At the bottom of a transformer's oil-filled bushing, a live end piece closes the lower porcelain, ties it to the central tube and smooths the electric field in the surrounding oil. Measured down from the porcelain's ground end, which is 100 mm outside and 66 mm in bore and has a 70 × 86 mm seal squeezed to 3 mm, the tube has an M50 × 1.5 thread to 32 mm and then a plain 45 mm pilot to its end at 52 mm; a lead bolt of 37.5 mm must pass up into the tube's 38 mm bore. The piece is pulled against the porcelain with up to 45 kN, sees 200 kV on test and oil at up to 100 °C, must keep the bushing's own oil apart from the tank's, and has to go down through a 140 mm opening with the bushing; 240 are needed a year.

This end piece is nut, seal and field electrode at once, so it is turned from solid 6061-T6.

It is 124 mm across, which passes the 140 mm opening with 8 mm a side and stands 12 mm out beyond the porcelain's edge. The lower edge is rounded to 30 mm and the upper to 10 mm, since a sharp edge would concentrate the field. At 60 mm high it hides the tube's end and thread.

The M50 × 1.5 thread is 27 mm long. The pull spreads to 45 000 / (π × 50 × 27) = 11 MPa on its cylinder.

An 86 mm recess, 3 mm deep, holds the porcelain's seal. The porcelain bears on the metal outside it at 45 000 / 2045 mm² = 22 MPa.

A thread does not hold oil, so an O-ring groove lies below it, round the plain pilot. There the ring never passes over a thread. The 38 mm hole in the floor lets the lead bolt through. The hole's lower edge too is live and faces the tank's oil. Left sharp, it would concentrate the field and scrape the lead that follows the bolt up, so it is rounded to 5 mm; 3 mm of the 8 mm floor stay straight above that.

CAD program (CadQuery, mm):

```python
"""Corona shield. Closes the tail and rounds off its field; an O-ring on the tube's plain pilot, beyond the thread, keeps the bushing's oil in"""

import cadquery as cq

GASKET_GAP = 3
TAIL_END = (100, 66)
TUBE_D = 50
TUBE_WALL = 6
SHIELD_H = 60
SHIELD_DEPTH, SHIELD_RING_Z, SHIELD_THREAD, SHIELD_RELIEF = 52, -43, (-GASKET_GAP, -30), 4.15
TUBE_PILOT = (45, 20)
LEAD_IN = (1, 2.5)
PORCELAIN_SEAL_W = 8
THREAD_RELIEF_D = TUBE_D + 0.5
CORD_GROOVE = (2.4, 4.15)


def both(half):
    return (-half, half)


def bore(d, span):
    """The cylinder to cut for a bore over a span of z."""
    return cq.Workplane("XY", origin=(0, 0, span[0])).circle(d / 2).extrude(span[1] - span[0])


def seal_recess(inside):
    """Round a porcelain's bore; outside it the ground end bears on the metal."""
    return inside + 2 * PORCELAIN_SEAL_W + 4


def shield_seat():
    """The bore for the tube's pilot, from its lead-in down."""
    r, mouth = TUBE_PILOT[0] / 2 + 0.1, SHIELD_THREAD[1] - SHIELD_RELIEF
    return [(r + LEAD_IN[0], mouth), (r, mouth - LEAD_IN[1]), (r, -SHIELD_DEPTH)]


inside, r, mouth = TUBE_D / 2 - TUBE_WALL, TUBE_D / 2, shield_seat()[0][1]
lead_in, pilot, seat = shield_seat()

result = (
    cq.Workplane("XZ")
    .moveTo(r, 0)
    .lineTo(62 - 10, 0)
    .tangentArcPoint((62, -10), relative=False)
    .lineTo(62, -SHIELD_H + 30)
    .tangentArcPoint((62 - 30, -SHIELD_H), relative=False)
    .lineTo(inside + 5, -SHIELD_H)
    .tangentArcPoint((inside, -SHIELD_H + 5), relative=False)
    .lineTo(inside, -SHIELD_DEPTH)
    .lineTo(*seat)
    .lineTo(*pilot)
    .lineTo(*lead_in)
    .lineTo(r, mouth)
    .close()
    .revolve(360, (0, 0, 0), (0, 1, 0))
    .cut(bore(seal_recess(TAIL_END[1]), (-GASKET_GAP, 0)))
    .cut(bore(THREAD_RELIEF_D, (mouth, SHIELD_THREAD[1])))
    .cut(bore(TUBE_PILOT[0] + 2 * CORD_GROOVE[0], [SHIELD_RING_Z + z for z in both(CORD_GROOVE[1] / 2)]))
)
```
